An outdoor robot needs a housing on its rear panel for the main switch and the emergency stop. The panel has four M3 nuts at ±52 mm across and ±16 mm up from its middle, and a 20 mm wire hole at the middle. A deck 35 mm above the middle overhangs the panel by 60 mm, and the stop's 30 mm head has to stand wholly beyond it. That head reaches from 13 to 27 mm in front of its mounting face; the stop has an M16 thread and needs 34 mm behind the face. The rocker switch snaps into a 28.5 x 22 mm opening, has a 31 x 25 mm rim and needs 26 mm of depth. An antenna foot, 14.5 mm across, stands 68 mm to the stop's side. The stop may be hit with 150 N.

Reach sets the depth. The back of the stop's head is 13 mm in front of its face, so a 48 mm deep housing puts it 61 mm from the panel, 1 mm past the deck. That also leaves 14 mm behind the stop's terminals for the wires.

I fold the housing from one piece of 2 mm 5052 aluminium. The face is 84 x 58 mm, with the stop 20 mm to one side and the switch 18 mm to the other, which leaves 7.5 mm between head and rim. The left and right walls end in 15 mm feet with the screw holes; the outer edge of the foot clears the antenna by almost 4 mm.

The top and bottom walls have no feet. They end on the panel, so a 150 N hit passes straight into it through all four walls and does not load the screws. The walls stop short of the corners, which keeps the six bends apart.

CAD program (OpenSCAD, mm):

```openscad
// Switch pod. The origin is the middle of the face's outside; z runs back to the panel, which lies at z = 48, and y runs up.
// Seen from outside, x runs to the left, while SWITCH_Y and STOP_Y count to the right.

$fn = 96;

THICK = 2;  // sheet of this housing
FOOT = 15;  // width of a foot, from the outside of its leg
FOOT_HOLE = 10;  // the place of its screws, from the outside of its leg
M3_CLEAR = 3.4;
POD_W = 84;  // holds the stop button's whole head out beyond the deck's edge
POD_H = 58;
POD_D = 48;
POD_SCREW_PITCH = 32;
SWITCH_Y = -18;
STOP_Y = 20;
SWITCH_CUT = [28.5, 22];
STOP_THREAD = 16;
PANEL_PLAY = 0.2;
eps = 0.01;

// Points of a quarter turn or other arc, both ends included.
function arc(centre, radius, from, to, steps = $fn / 4) =
    [for (i = [0:steps])
        let (angle = from + (to - from) * i / steps)
        centre + radius * [cos(angle), sin(angle)]];

// Bend and leg of a flange that stands up from a web; x = 0 is its outside, and the inside radius is t.
module flange_section(t, leg) {
    polygon(concat(
        [[-2 * t - eps, 0]],
        arc([-2 * t, 2 * t], 2 * t, -90, 0),
        [[0, leg], [-t, leg]],
        arc([-2 * t, 2 * t], t, 0, -90),
        [[-2 * t - eps, t]]
    ));
}

// A flange whose end is folded outward again, as a foot.
module footed_section(t, leg) {
    polygon(concat(
        [[-2 * t - eps, 0]],
        arc([-2 * t, 2 * t], 2 * t, -90, 0),
        arc([t, leg - 2 * t], t, 180, 90),
        [[FOOT, leg - t], [FOOT, leg]],
        arc([t, leg - 2 * t], 2 * t, 90, 180),
        arc([-2 * t, 2 * t], t, 0, -90),
        [[-2 * t - eps, t]]
    ));
}

// Stands a section up with its outside `reach` from the middle.
module place_flange(reach, facing, length) {
    rotate([0, 0, facing])
        translate([reach, 0, 0])
            rotate([90, 0, 0])
                linear_extrude(height = length, center = true)
                    children();
}

module pod_screw_places() {
    for (side = [-1, 1], row = [-1, 1])
        translate([side * (POD_W / 2 + FOOT_HOLE), row * POD_SCREW_PITCH / 2, POD_D])
            children();
}

module pod() {
    difference() {
        union() {
            linear_extrude(height = THICK)
                difference() {
                    square([POD_W - 4 * THICK, POD_H - 4 * THICK], center = true);
                    translate([-SWITCH_Y, 0])
                        square(SWITCH_CUT, center = true);
                    translate([-STOP_Y, 0])
                        circle(d = STOP_THREAD + PANEL_PLAY);
                }
            for (facing = [0, 180])
                place_flange(POD_W / 2, facing, POD_H - 4 * THICK)
                    footed_section(THICK, POD_D);
            for (facing = [90, 270])
                place_flange(POD_H / 2, facing, POD_W - 4 * THICK)
                    flange_section(THICK, POD_D);
        }
        pod_screw_places()
            translate([0, 0, -THICK - eps])
                cylinder(d = M3_CLEAR, h = THICK + 2 * eps);
    }
}

pod();
```
